Under the chest of a bump-and-go toy a turntable swivels all round, and the toy's weight rests on it. Please design the fixed housing that surrounds the turntable and passes the weight down.

Origin on the floor under the swivel axis, x forward, y left, z up.
- Turntable: 36 mm across, flat top at z 17.7, with a 6.6 mm hub up to z 22.3. It turns on the gearbox's 2 mm steel shaft, in a 2.15 mm bore from z 16.5 to the hub's top.
- Gearbox above: underside at z 24, 22.8 mm wide in y. A 7.1 mm boss on the axis reaches down to z 22.6, as does a 4.2 mm boss at x -10.
- Gearbox ears: undersides at z 25, at x 0, y ±14.6, 1.5 mm thick, for 2.2 x 6 mm tapping screws.
- Body opening: 42.3 mm across. Keep 3 mm off the floor.

In use 1.3 N rests on the turntable, and the swivel may drag no more than 2 mN m. A child leaning on the toy makes it 43 N. Volume: 200,000 a year.

Low drag calls for a small contact radius. The weight goes down through a hub that ends in a ring 9.6 mm across, on the turntable's top. At a friction of 0.3 the drag is 1.3 x 0.3 x 4.35 = 1.7 mN m. The 43 N load gives under 2 MPa on its 25 mm², which ABS carries.

So small a ring lets the turntable tip when knocked. A second ring, 32 mm across, stands 0.2 mm clear to catch it. Its gap closes at 0.2 / (16 - 4.8), or 1.0°, before the turntable binds on its shaft at 0.15 / 5.8, or 1.5°. A ring 15 mm across and 0.3 mm clear would come too late: the turntable would have to tip by 0.3 / (7.5 - 4.8), or 6.3°, to reach it, but meets the screw posts, 1 mm above its top, at under 5°, and a hard knock would bend the shaft first. Even 0.1 mm clear, so small a second ring would touch only at 0.1 / (7.5 - 4.8), or 2.1°.

The hub's 7.2 mm bore takes the gearbox boss from above and leaves the turntable's hub free below. With the 4.3 mm hole at x -10 it fixes the skirt's place, so the two screws only clamp. Their posts are cored 5.2 mm deep for 4.5 mm of screw.

The outside is 42 mm across below and steps in to 39.6 mm above z 12, with four upright ribs. It ends 4 mm off the floor. The upper rim is cut away 23.2 mm wide for the gearbox. The piece is moulded along its axis, without slides.

The model, in CadQuery:

```python
"""Skirt."""

from math import radians, tan
import cadquery as cq

THIN = 1.2  # ribs and small mouldings
DRAFT = 0.75
SLOPE = tan(radians(DRAFT))
GAP = 0.1  # between mouldings that stand still
PLAY = 0.2  # between mouldings that move
SCREW_SHORT = 6
PILOT_D = 1.8
BOSS_D = 5
SIDES = (1, -1)  # left, right
TABLE_Z = (5, 17.7)
SKIRT_D, SKIRT_NECK_D, SKIRT_Z, SKIRT_RIM_Z = 42, 39.6, (4, 12, 24), 28
SKIRT_BORE, THRUST_D = 7.2, 9.6
STEADY_D, STEADY_GAP = 32, 0.2  # a ring that catches the turntable when it is knocked aslant, before it binds on its shaft
MODULE = 0.5
PINION_TEETH = 10
WHEEL_TEETH = 30
IDLER_X = -MODULE * (PINION_TEETH + WHEEL_TEETH) / 2
CASE_HALF, CASE_WALL = 10.1, 1.3
IDLER_BOSS_D = 4.2
EAR_Y = 14.6
SKIRT_EAR = (0, 25)


def block(us, wide, root, tip):
    """A rib along X: it has these sizes at its tip and widens toward its root by the draft."""
    grow = 2 * (tip - root) * SLOPE
    return (
        cq.Workplane("XY", origin=(sum(us) / 2, 0, root))
        .rect(us[1] - us[0] + grow, wide + grow)
        .extrude(tip - root, taper=DRAFT)
    )


def post(at, d, root, tip):
    """A boss or hole along Z, d across at its tip."""
    height = abs(tip - root)
    way = cq.Vector(0, 0, 1 if tip > root else -1)
    return cq.Workplane(obj=cq.Solid.makeCone(d / 2 + height * SLOPE, d / 2, height, cq.Vector(*at, root), way))


def pilot(at, mouth, depth):
    """The cored hole for a tapping screw; depth has the sign of its way."""
    return post(at, PILOT_D + (3 - abs(depth)) * SLOPE * 1.5, mouth, mouth + depth)


def turned(points):
    """Revolves a section of (radius, z) points about Z."""
    return cq.Workplane("XZ").polyline(points).close().revolve(360, (0, 0), (0, 1))


foot, step, top = SKIRT_Z
ring, neck, roof = SKIRT_D / 2, SKIRT_NECK_D / 2, top - CASE_WALL
hub, thrust, steady, seat = SKIRT_BORE / 2, THRUST_D / 2, STEADY_D / 2, TABLE_Z[1]

skirt = turned([
    (ring - 1.4, foot), (ring - 0.3, foot), (ring, foot + 0.3), (ring - 0.15, step), (neck, step), (neck - 0.25, SKIRT_RIM_Z), (neck - 1.35, SKIRT_RIM_Z), (neck - 1.45, top),
    (hub, top), (hub, roof), (hub + GAP, seat + 0.3), (hub + 0.3, seat), (thrust, seat), (thrust + 0.1, roof),
    (steady - THIN - 0.1, roof), (steady - THIN, seat + STEADY_GAP), (steady, seat + STEADY_GAP), (steady + 0.1, roof),
    (neck - 1.45, roof), (neck - 1.25, step - CASE_WALL), (ring - 1.5, step - CASE_WALL),
])

rib = block((neck - 0.7, ring - 0.45), 1.6, step - 0.5, top - 0.3)
for turn in range(0, 360, 90):
    skirt = skirt.union(rib.rotate((0, 0, 0), (0, 0, 1), turn))

# the case's seat, wider toward the rim by the draft
half, high = CASE_HALF + CASE_WALL + PLAY, SKIRT_RIM_Z + 1
flare = half + (high - top) * SLOPE
skirt = skirt.cut(
    cq.Workplane("YZ")
    .polyline([(-half, top), (half, top), (flare, high), (-flare, high)])
    .close()
    .extrude(30, both=True)
)

# the idler's boss
skirt = skirt.cut(
    cq.Workplane("XY", origin=(IDLER_X, 0, roof - 0.3))
    .circle((IDLER_BOSS_D + GAP) / 2)
    .extrude(top + 1 - (roof - 0.3))
)

for side in SIDES:
    at = (SKIRT_EAR[0], side * EAR_Y)
    skirt = (
        skirt.union(post(at, BOSS_D, top - 0.5, SKIRT_EAR[1]))
        .union(post(at, BOSS_D, top - 0.5, TABLE_Z[1] + 1))
        .cut(pilot(at, SKIRT_EAR[1], 0.8 - SCREW_SHORT))
    )

result = skirt
```
